Two legs carry the front edge of a small shelf inside our contest robot, and the shelf carries the main circuit board. Two pieces a year, then.

Heights are from the top of the base plate, where the leg stands. Two crosswise strips, 10 mm square, lap the leg's rear face, centred at 5 and 60 mm. Each has a blind 4 mm hole, 6.3 mm deep, on the leg's centreline. The lower strip is screwed to the base. The shelf lies on the upper one; its top is at 69 mm and its front edge butts against the leg.

Plugs are pushed into the board hard. Depending on the socket, that presses a leg down with up to 30 N or pulls it up with up to 20 N. There is 15 mm of room to each side of the leg's centreline, and 20 mm in front of the strips.

Pressing down is easy for the batten itself: 30 N on the end of a 13 mm square is 0.2 MPa. But that load enters the leg through the lap with the upper strip, 13 x 10 mm, where 30 N makes 0.23 MPa in the glue, the most that either lap sees. The upward pull needs the lower lap too, because the leg only stands on the base. That lap is also 13 x 10 mm, and 20 N makes 0.15 MPa in its glue. Glued pine holds over 1 MPa even with the grain crossed, so both laps are strong enough.

So it is a plain pine batten, crosscut to 69 mm. That brings its end level with the shelf's top and gives the shelf's front edge its full thickness to butt against.

Two blind 4 mm holes in the rear face, 5 and 60 mm up and 6.3 mm deep, each take half of a 12 mm dowel. The dowels set the strips' spacing, and so the shelf's height, while the glue dries. Both holes are on the centreline, so left and right legs are the same.

The model, in build123d:

```python
"""Shelf leg. The origin is its middle, 34.5 mm above its foot; BASE_TOP, SHELF_TOP and the strips' Z count from the floor, 8 mm below the top of the base plate."""

import math
from typing import NamedTuple
from build123d import *

BATTEN, STRIP = 13, 10  # planed pine
THICK = 4
DOWEL_D = 4
DOWEL_L = 12
POINT = 118  # drill point
BASE_TOP = 8
SHELF_TOP = 77
LEG_L = SHELF_TOP - BASE_TOP
BEARER_Z = SHELF_TOP - THICK - STRIP / 2
FOOT_STRIP_Z = BASE_TOP + STRIP / 2
UP = (0, 0, 1)
RIGHT = (1, 0, 0)
REAR = (0, -1, 0)


def facing(at, way):
    """A place whose Z points the given way; its Y is up where Z is level."""
    across = RIGHT if way[2] else Vector(UP).cross(Vector(way))
    return Location(Plane(origin=at, x_dir=across, z_dir=way))


class Bore(NamedTuple):
    """A drilled hole: the face it enters, its place on that face from the batten's middle, and its depth (none: through)."""

    face: tuple
    at: tuple
    d: float
    depth: float | None


class Batten(NamedTuple):
    size: tuple
    bores: list = []

    def mouth(self, bore):
        return tuple(f * s / 2 if f else a for f, s, a in zip(bore.face, self.size, bore.at))

    def depth(self, bore):
        return bore.depth or sum(abs(f) * s for f, s in zip(bore.face, self.size))


def dowel_hole(face, x=0, y=0, z=0):
    return Bore(face, (x, y, z), DOWEL_D, DOWEL_L / 2 + 0.3)


def drill(face, mouth, d, depth):
    """Sinks a blind hole, with the drill's point, in the piece being built."""
    point = d / 2 / math.tan(math.radians(POINT / 2))
    add(facing(mouth, face) * Solid.make_cylinder(d / 2, depth, Plane((0, 0, -depth))), mode=Mode.SUBTRACT)
    add(facing(mouth, face) * Solid.make_cone(0, d / 2, point, Plane((0, 0, -depth - point))), mode=Mode.SUBTRACT)


SHELF_LEG = Batten((BATTEN, BATTEN, LEG_L), [dowel_hole(REAR, z=z - BASE_TOP - LEG_L / 2) for z in (FOOT_STRIP_Z, BEARER_Z)])
spec = SHELF_LEG

with BuildPart() as part:
    Box(*spec.size)
    for bore in spec.bores:
        drill(bore.face, spec.mouth(bore), bore.d, spec.depth(bore))

result = part.part
```
